Between the slider and the link of a toggle clamp, this part carries 4.4 kN of thrust, and it must land on the guide rod and lever the slider's nose up so that the slider locks. From the slider's 4 mm pin, the link's 4 mm pin lies 9.5 mm ahead and the rod's flat track 6.27 mm below, to be touched about 3 mm ahead of the slider's pin once the line of pins has dipped 3.8° towards the rod; both pins sit in forks with 3.4 mm slots. At the lightest setting the link points 25° above the line of pins, and in the link's own directions a 4 mm screw tip stands 3.8 mm behind and 8.2 mm above its pin, while the link's slot ends 4.1 mm ahead of and above that pin and must stop the bend 15.5° either way; 100,000 a year, indoors, lightly oiled.

The landing point decides the clamping force. An error of 0.1 mm on the belly turns the cam by 0.1 / 3.05 = 1.9°, more than half a turn of a screw that gives 3° a turn. Metal injection moulding holds this profile at 100,000 a year, and 42CrMo4 is hardened for the belly's contact, estimated at 1,850 MPa and still to be tested.

The belly has a 15 mm radius and touches 3.05 mm ahead of the slider's pin. Each newton pressed down at the link's pin thus lifts the slider's nose with about (9.5 − 3.05) / 3.05 = 2.1 N.

At 3 mm thick the cam has 0.2 mm of play each side in the forks. The 4.15 mm holes turn freely on the pins.

A horn rises behind the link's pin and offers the screw a square face. The nose corner, 3.5 mm ahead of and above that pin, meets the slot's end or roof at the two limits of bend.

The model, in build123d:

```python
"""Cam. About the slider's pin. The horn faces the force screw; the belly lands on the rod."""

from math import cos, radians, sin
from build123d import *

CAM_L, CAM_T, CAM_R, CAM_HOLE = 9.5, 3, 3.7, 4.15
BELLY = (3.9, -6.6, 15)  # corner and radius, near enough to the pin to lever the slider's nose up
CAM_NOSE = (3.5, 3.5, 0.9)  # meets the link's slot both ways: the strut can't straighten, nor bend for more than five turns
SCREW_Z = 8.2
SCREW_TIP = -3.8
CAM_ANGLE = 27
LINK_ANGLE = 52


def turned(point, angle, origin=(0, 0)):
    """A point (x, z, ...) of a frame that stands at origin, raised by angle."""
    x, z, *rest = point
    c, s = cos(radians(angle)), sin(radians(angle))
    return (origin[0] + c * x - s * z, origin[1] + s * x + c * z, *rest)


def outline(corners):
    """A face from corners (x, y, radius)."""
    with BuildSketch() as sketch:
        with BuildLine():
            Polyline([c[:2] for c in corners], close=True)
        make_face()
        for x, y, radius in corners:
            if radius:
                fillet(sketch.vertices().sort_by_distance((x, y, 0))[0], radius)
    return sketch.sketch


back = [(CAM_NOSE[0], -0.8, 3.4), CAM_NOSE, (SCREW_TIP, CAM_NOSE[1], 1.8), (SCREW_TIP, SCREW_Z + 2.4, 0.6)]  # along the link
with BuildPart() as cam:
    with BuildSketch(Plane.XZ):
        add(outline([*(turned(p, LINK_ANGLE - CAM_ANGLE, (CAM_L, 0)) for p in back),
                     (-CAM_R, 3.9, 3), (-CAM_R, -5.2, CAM_R), BELLY, (CAM_L + CAM_NOSE[0], -3.1, 3.4)]))
        with Locations((0, 0), (CAM_L, 0)):
            Circle(CAM_HOLE / 2, mode=Mode.SUBTRACT)
    extrude(amount=CAM_T / 2, both=True)

result = cam.part
```
